Two swinging blades cut the grass under a mower. Each is thrown outward as the bar spins and folds back when it hits a stone. Heights are below the bar's underside.

- The bar turns at 3,000 rpm, clockwise from above.
- Pivot: 150 mm from the axis, a 19.8 mm journal in a gap 4.6 mm high, closed below by a 36 mm flange.
- Cutting circle: 550 mm across. The blade must stay inside it at every swing angle, as the housing is 9 mm away.
- The cut should lie 18 mm down. The pivot's bolt head reaches 16 mm and mustn't rub on the stubble.
- The only outward load is the blade's own pull.
- Stones, sand and wet grass. It must take regrinding.
- 1,000 a year.

Reach comes first: 275 - 150 = 125 mm from the pivot. The tip is an arc about the pivot, so a folding blade never leaves the circle. A 4 mm plate fits the 4.6 mm gap, and a crank of 13.7 mm at 30 degrees takes the cut down to 18 mm, below the bolt head.

At 50 mm wide it weighs 0.215 kg and pulls 0.215 x 0.203 x 314² = 4.3 kN. Beside the 20 mm pivot hole, 120 mm² carries that at 36 MPa. The crank is worse: the outer part pulls 2.3 kN at an offset of 13.7 mm, which bends the plate at about 240 MPa. Mild steel would be at its yield there, and would blunt quickly.

So I use 42CrMo4, laser-cut, bent to a 10 mm radius and hardened to 45 HRC. The leading edge is ground to 25 degrees over the outer 53 mm.

CAD program (FreeCAD, mm):

```python
"""Blade. Swings on its bush; the cutter turns clockwise from above, so the edge at -y leads.

The origin is on the pivot's axis, in the blade's underside there, 4.3 mm below the bar's; x points to the tip and z up.
"""

from math import cos, radians, sin, tan

import FreeCAD as App
import Part
from FreeCAD import Vector

deck_z = 241
cut_d, cut_height = 550, 150
crank_shoulder = -11
hub_l = 54
bar_t = 8
blade_pivot = 150
bar_z = crank_shoulder - hub_l - bar_t  # underside
blade_t, blade_w, blade_bend_r, blade_flat, blade_slope = 4, 50, 10, 36, 30
blade_l = cut_d / 2 - blade_pivot
blade_z = bar_z - 0.3 - blade_t  # underside at the pivot
blade_drop = deck_z + blade_z - cut_height
edge_from, edge_angle = 72, 25
blade_hole = 20

w = blade_w / 2
Z = Vector(0, 0, 1)


def fillet_at(shape, r, points):
    """Rounds the edges that have their middles at the points."""
    edges = [e for e in shape.Edges if any((e.CenterOfMass - p).Length < 1e-3 for p in points)]
    return shape.makeFillet(r, edges)


def blade_blank():
    """Its tip is an arc about the pivot, so it stays inside the cutting circle as it swings."""
    knee = blade_flat + blade_drop / tan(radians(blade_slope))
    shift = blade_t * tan(radians(blade_slope / 2))  # of the upper face's bends, along x
    near = [
        Vector(0, 0, 0),
        Vector(blade_flat, 0, 0),
        Vector(knee, 0, -blade_drop),
        Vector(blade_l, 0, -blade_drop),
    ]
    far = [
        Vector(0, 0, blade_t),
        Vector(blade_flat + shift, 0, blade_t),
        Vector(knee + shift, 0, blade_t - blade_drop),
        Vector(blade_l, 0, blade_t - blade_drop),
    ]
    section = Part.Face(Part.makePolygon(near + far[::-1] + near[:1]))
    section.translate(Vector(0, -w, 0))
    blank = section.extrude(Vector(0, blade_w, 0))
    blank = fillet_at(blank, blade_bend_r, [near[1], far[2]])
    blank = fillet_at(blank, blade_bend_r + blade_t, [far[1], near[2]])

    # the cylinder's seam is turned away from the tip
    h = blade_drop + blade_t
    swing = Part.makeCylinder(blade_l, 2 * h, Vector(0, 0, -h))
    swing.rotate(Vector(0, 0, 0), Z, 180)
    blank = blank.common(swing)

    # round end at the pivot
    end = Part.makeCylinder(w, blade_t, Vector(0, 0, 0), Z, 180)
    end.rotate(Vector(0, 0, 0), Z, 90)
    blank = blank.fuse(end).removeSplitter()
    return blank.cut(Part.makeCylinder(blade_hole / 2, blade_t))


edge = Part.Face(Part.makePolygon([
    Vector(edge_from, -w, -blade_drop),
    Vector(edge_from, -w + w * cos(radians(edge_angle)), -blade_drop + w * sin(radians(edge_angle))),
    Vector(edge_from, -w, 0),
    Vector(edge_from, -w, -blade_drop),
])).extrude(Vector(blade_l, 0, 0))

result = blade_blank().cut(edge).removeSplitter()
Part.show(result)
```
